The tracks of our 6.7 t vehicle run on rollers, and each roller needs a fixed axle. The roller turns on two tapered bearings with 25 mm bore, their middles 59 mm to either side of the roller's centre plane. Two steel cheeks, each 10 mm thick, hold the axle, with their outer faces 85 mm from that plane.

Bearing play is set by a spacer and a shim between the inner rings. This works only if cheeks, collars, rings and spacer are clamped into one solid stack. When the arm reaches out, one track can carry nearly everything: take 11 kN on a roller, before shocks. Mud and water all day, and it must come apart for new bearings. 14 per machine, 420 a year.

Each bearing passes 5.5 kN to a cheek whose middle is 21 mm further out. That is 116 Nm, and on a 25 mm round it makes 75 MPa. I turn the axle from 42CrMo4, so that shocks of several times the load still leave it straight.

A 38 mm head, 6 mm thick, bears on one cheek, and an M20 × 1 thread at the other end takes a locknut. The detail that matters is the shoulder before the thread. It ends at 167.5 mm, 2.5 mm short of the 170 mm stack, so the nut always meets the cheek first and clamps everything. With a shoulder at full length, the nut could tighten on the axle and leave the rings loose.

The shank is 24.98 mm: the rings slide on by hand, yet hardly shift under load. Clamping keeps the axle from turning at work, so the head needs no keeper. But the locknut's nylon ring drags the axle round until the stack is tight, and again when the nut comes off for new bearings, and a plain round head gives a spanner no hold. So two flats on the head, 32 mm apart, take an open-ended spanner.

The model, in CadQuery:

```python
"""Axle 25x170. Its locknut clamps cheeks, collars, cones, spacer and shim into one.
z runs from the head's bearing face, 85 mm from the roller's centre plane, toward the thread."""

import cadquery as cq

PIN_HEAD = {25: (38, 6), 40: (58, 8)}
PIN_TAIL = 1.5
LOCKNUT = {25: (20, 1, 32, 8), 40: (35, 1.5, 52, 10)}  # self-locking, with the threads and slots of DIN 981 KM4 and KM7: thread, pitch, outside, height
CLAMP_ROOM = 2.5
BEARING_PLAY = 0.02
HEAD_FLATS = 32  # across the head, for the spanner that holds the axle while its locknut turns


def turned(*profile):
    """A piece of revolution about z, from its half section as (diameter, z)."""
    return (
        cq.Workplane("XZ")
        .polyline([(d / 2, z) for d, z in profile])
        .close()
        .revolve(360, (0, 0), (0, 1))
    )


d = 25
grip = 170
play = BEARING_PLAY
short = CLAMP_ROOM

(head, head_h), (thread, pitch, _, nut_h), journal = PIN_HEAD[d], LOCKNUT[d], d - play
shoulder, relief, end = grip - short, thread - 1.6 * pitch, grip + nut_h + PIN_TAIL

piece = turned(
    (0, -head_h), (head - 3, -head_h), (head, 1.5 - head_h), (head, 0),
    (journal, 0), (journal, shoulder - 1.5), (journal - 1.5, shoulder), (relief, shoulder),
    (relief, shoulder + 2), (thread, shoulder + 2), (thread, end - pitch), (thread - 2 * pitch, end), (0, end),
)

flats = (
    cq.Workplane("XY")
    .pushPoints([(-head, 0), (head, 0)])
    .rect(2 * head - HEAD_FLATS, 2 * head)
    .extrude(-head_h)
)

result = piece.cut(flats)
```
